A parcel's cord loop hangs on a sliding pin under a drone; drawing the pin back drops the parcel. Distances are along the pin's axis from the middle of the gap where the loop hangs, in mm.

- One lug reaches from -10 to -4, the other from 4 to 14. Both are 8 tall, with the axis at mid-height, and are reamed to suit the pin.
- A link, 5.5 wide, draws the pin. Its M2 shoulder screw enters the pin's side at 18.24 when shut and 31.86 when open. The shoulder seats 1.4 from the axis, and the thread is 3 long.
- Shut, the pin must bear in both lugs. Open, it must leave the gap entirely and stay in the second lug.
- The loop pulls with 30 N, or 58 N in a hard climb, and rubs as the pin slides.
- A servo case lies 4.5 from the axis.
- Outdoors, unpainted; 1,000 a year.

The loop slides along this pin at every drop, so it must stay smooth without a coating. I turn it from 303 stainless, which machines easily.

At 4 mm diameter it leaves 2 mm of lug above and below, and 2.5 mm to the servo. With 58 N in the gap and the lugs' reactions about 15 mm apart, the moment is some 210 N mm, or 33 MPa.

The length of 30 mm follows from the travel. Shut, the tip lies 4.3 mm inside the far lug. Open, it has moved 13.6 mm and stands 1.4 mm inside the near one, so the gap is clear. A chamfer of 0.8 mm guides the tip back into the far lug.

At the tail, a flat is milled 1.4 mm from the axis to seat the shoulder screw, with an M2 hole 3.5 mm from the end. The flat is 6.5 mm long, enough for the link's round end, and stops short of the lug when shut.

The model, in CadQuery:

```python
"""Hook pin. Along z from its tail; the flat faces -x."""

import math
import cadquery as cq

EDGE = 0.3
HOOK_AXIS = (38, -14.5)
CRANK_R = 15
CRANK_SWING = 27
LINK_L = 13
HOOK_PIN = (0.8, -29)
PIN_D = 4
PIN_TIP_Y = -8
PIN_TAIL = 3.5
PIN_FLAT = 1.4
PIN_FLAT_L = 6.5
PIN_LEAD = 0.8
CRANK = (HOOK_AXIS[0] - CRANK_R * math.sin(math.radians(CRANK_SWING)), HOOK_AXIS[1] - CRANK_R * math.cos(math.radians(CRANK_SWING)))
WRIST_Y = CRANK[0] - math.sqrt(LINK_L ** 2 - (CRANK[1] - HOOK_PIN[1]) ** 2)
PIN_L = round(WRIST_Y + PIN_TAIL - PIN_TIP_Y)

pin = (
    cq.Workplane("XY")
    .circle(PIN_D / 2)
    .extrude(PIN_L)
    .faces(">Z").edges().chamfer(PIN_LEAD)
    .faces("<Z").edges().chamfer(EDGE)
)
flat = (
    cq.Workplane("XY")
    .box(PIN_D, PIN_D, PIN_FLAT_L, centered=(False, True, False))
    .translate((-PIN_FLAT - PIN_D, 0, 0))
)
hole = cq.Workplane("YZ", origin=(0, 0, PIN_TAIL)).circle(1).extrude(PIN_D, both=True)

result = pin.cut(flat).cut(hole)
```
